We need a holder for the control antenna at a quadcopter's tail. The antenna is a T dipole of 3.5 g and 148 mm overall. Its middle is a body 4 mm in diameter and 42 mm long, with a 3.2 mm stem that points forward from the centre. It must lie straight across the craft, just behind the decks, and survive knocks.

Take x right and y forward from the craft's centre, z up from the lower deck's top. That deck is 32 mm wide at the tail and ends at y = -97. Two 6 mm pillars stand on it at (±11, -92), and the holder may use them. A receiver 4 mm high ends at y = -86, and battery leads with their ties pass over from z = 15. The antenna should be replaceable without taking the decks apart. 1,000 a year, outdoors.

Soft TPU suits this part twice: it gives in a knock, and it grips without screws. Two sleeves of 5.7 mm bore stretch over the 6 mm pillars. A trough 40 mm wide joins them and holds the dipole with its axis at y = -99, 2 mm behind the deck's edge.

The antenna snaps in from above through lips 3.3 mm apart. A gap in the front wall lets its stem through. At each end the lips are cut away over 4 mm, so that a cable tie can pull the body down; cut the ties and the antenna lifts out.

At 1,000 a year I mould it, in a tool that opens straight up and down. The outside has 1 degree of draft, and the soft lips spring off the core. A pocket from below keeps the trough's floor and walls between 1.3 and 1.7 mm, so they don't sink. The section grows to about 2.4 mm where floor and walls meet, and to about 3.8 mm where the sleeves join the trough; it may sink a little there, which does no harm. The holder is 10 mm high and stays under the leads.

The part in FreeCAD (millimetres):

```python
"""Antenna holder. Two sleeves for the tail standoffs, and a trough whose lips snap over the dipole. At its ends the lips give way to two cable ties."""

import math

import FreeCAD as App
import Part
from FreeCAD import Vector

TAIL_POST = (11, -92)
POST_D = 6
HOLDER_H, HOLDER_WALL, HOLDER_W, HOLDER_GRIP = 10, 1.6, 40, 0.3
DIPOLE_Y = -99
DIPOLE_Z = 7
DIPOLE_BODY = 4
TROUGH_W = DIPOLE_BODY + 2.8
DIPOLE_TIE_X = 17.5
DIPOLE_TIE_W = 2.5
INNER_R = 0.001  # the inner corners are all but sharp at the bottom and widen with the taper


def pair(*points):
    return [(side * x, y) for x, y in points for side in (1, -1)]


def rounded_corners(length, width, radius):
    """Corner arcs of a trough outline, counterclockwise: x, y, radius, start and end angle."""
    x, y = length / 2 - radius, width / 2 - radius
    return [
        (x, DIPOLE_Y - y, radius, 270, 360),
        (x, DIPOLE_Y + y, radius, 0, 90),
        (-x, DIPOLE_Y + y, radius, 90, 180),
        (-x, DIPOLE_Y - y, radius, 180, 270),
    ]


def outline(arcs, z, inset):
    """Joins the arcs with straight lines, all moved inwards by the inset."""
    curves = []
    for x, y, radius, start, end in arcs:
        r = radius - inset if end > start else radius + inset
        angles = [math.radians(a) for a in (start, (start + end) / 2, end)]
        curves.append([Vector(x + r * math.cos(a), y + r * math.sin(a), z) for a in angles])
    edges = []
    for i, points in enumerate(curves):
        following = curves[(i + 1) % len(curves)]
        edges.append(Part.Arc(*points).toShape())
        edges.append(Part.LineSegment(points[2], following[0]).toShape())
    return Part.Wire(edges)


def tapered(arcs, height, taper):
    inset = height * math.tan(math.radians(taper))
    return Part.makeLoft([outline(arcs, 0, 0), outline(arcs, height, inset)], True, True)


def holder_pocket():
    """Cores out the trough from below."""
    arcs = rounded_corners(HOLDER_W - 2 * HOLDER_WALL, DIPOLE_BODY - 0.4, 1)
    return tapered(arcs, DIPOLE_Z - DIPOLE_BODY / 2 - HOLDER_WALL, 2)


def dipole_channel():
    """The dipole's bore, open upwards between the lips."""
    r, half = DIPOLE_BODY / 2, (DIPOLE_BODY - 0.7) / 2
    lip_z = DIPOLE_Z + math.sqrt(r**2 - half**2)
    top_z = DIPOLE_Z + HOLDER_H
    right = Vector(-HOLDER_W, DIPOLE_Y + half, lip_z)
    left = Vector(-HOLDER_W, DIPOLE_Y - half, lip_z)
    bore = Part.Arc(right, Vector(-HOLDER_W, DIPOLE_Y, DIPOLE_Z - r), left).toShape()
    slot = Part.makePolygon([
        left,
        Vector(-HOLDER_W, DIPOLE_Y - half, top_z),
        Vector(-HOLDER_W, DIPOLE_Y + half, top_z),
        right,
    ])
    return Part.Face(Part.Wire([bore] + slot.Edges)).extrude(Vector(2 * HOLDER_W, 0, 0))


sleeve, trough = POST_D / 2 + HOLDER_WALL, TROUGH_W / 2
corners = rounded_corners(HOLDER_W, 2 * trough, 1.5)
sleeves = []
for x, y in pair(TAIL_POST):
    inner_y = DIPOLE_Y + trough + INNER_R
    sleeves += [
        (x + sleeve + INNER_R, inner_y, INNER_R, 270, 180),
        (x, y, sleeve, 0, 180),
        (x - sleeve - INNER_R, inner_y, INNER_R, 0, -90),
    ]
holder = tapered(corners[:2] + sleeves + corners[2:], HOLDER_H, 1)

for x, y in pair(TAIL_POST):
    holder = holder.cut(Part.makeCylinder((POST_D - HOLDER_GRIP) / 2, HOLDER_H + 2, Vector(x, y, -1)))

holder = holder.cut(dipole_channel())

stem_w = DIPOLE_BODY + 0.4
holder = holder.cut(
    Part.makeBox(stem_w, 2 * trough, HOLDER_H, Vector(-stem_w / 2, DIPOLE_Y, DIPOLE_Z - DIPOLE_BODY / 2))
)  # for the dipole's stem

tie_w = HOLDER_W - 2 * DIPOLE_TIE_X + DIPOLE_TIE_W + 0.5
for x, y in pair((HOLDER_W / 2, DIPOLE_Y)):
    holder = holder.cut(
        Part.makeBox(tie_w, TROUGH_W, HOLDER_H, Vector(x - tie_w / 2, y - TROUGH_W / 2, DIPOLE_Z))
    )

holder = holder.cut(holder_pocket())

result = holder.removeSplitter()
Part.show(result)
```
